On each of a robot's four wheel axles, a distance piece sets which of two planes the chain runs in. The axle is 12.68 mm in diameter and turns with everything on it. Between the inner bearing's collar (zero) and the wheel hub there are 40 mm, shared by a 15 mm sprocket, a 5 mm ring and your part.

On rear axles yours comes first, between the 19.5 mm collar and the sprocket's 24.6 mm hub. On front axles it comes last, against the wheel hub's 19 mm nose. One part must serve both. Over the first 3 mm the bearing's foot is only 15 mm from the axle's centre. A sliding wheel can push along the axle with about 81 N. Four a year, used indoors.

The stack leaves 40 - 15 - 5 = 20 mm, and that length is also the step between the two chain planes. Moving the same piece from one end of the stack to the other shifts the sprocket by exactly that much.

Nothing slides on it, because it turns with the axle, so it only has to stand up to the wheel's side push. Against the 19 mm nose the contact ring is about 134 mm2, and 81 N gives 0.6 MPa. Acetal carries that easily, is light, and turns cleanly from rod.

The outside is 27 mm, which covers the whole face of the sprocket's hub and still clears the bearing's foot by 1.5 mm. The bore is 13 mm, loose enough to slide over the axle by hand, with a small lead-in at both ends so that it goes on either way round.

The part in build123d (millimetres):

```python
"""Long spacer."""

from build123d import *

LEAD_IN = 0.4
SPROCKET_LENGTH = 15
SHORT_SPACER = 5
LONG_SPACER_D = 27
SPACER_BORE = 13
CHAIN_STEP = LONG_SPACER = SPROCKET_LENGTH + SHORT_SPACER


def half_section(points):
    """Half the section of a round piece, from (radius, height) points."""
    with BuildSketch(Plane.XZ) as sketch:
        Polygon(*points, align=None)
    return sketch.sketch


def bored(outside, d):
    """The half section of a round piece with a bore that has a lead-in at both ends."""
    length = outside[-1][1]
    return half_section([*outside, (d / 2 + LEAD_IN, length), (d / 2, length - LEAD_IN), (d / 2, LEAD_IN), (d / 2 + LEAD_IN, 0)])


LONG_SPACER_PROFILE = [(LONG_SPACER_D / 2, 0), (LONG_SPACER_D / 2, LONG_SPACER)]

with BuildPart() as part:
    revolve(bored(LONG_SPACER_PROFILE, SPACER_BORE), Axis.Z)

result = part.part
```
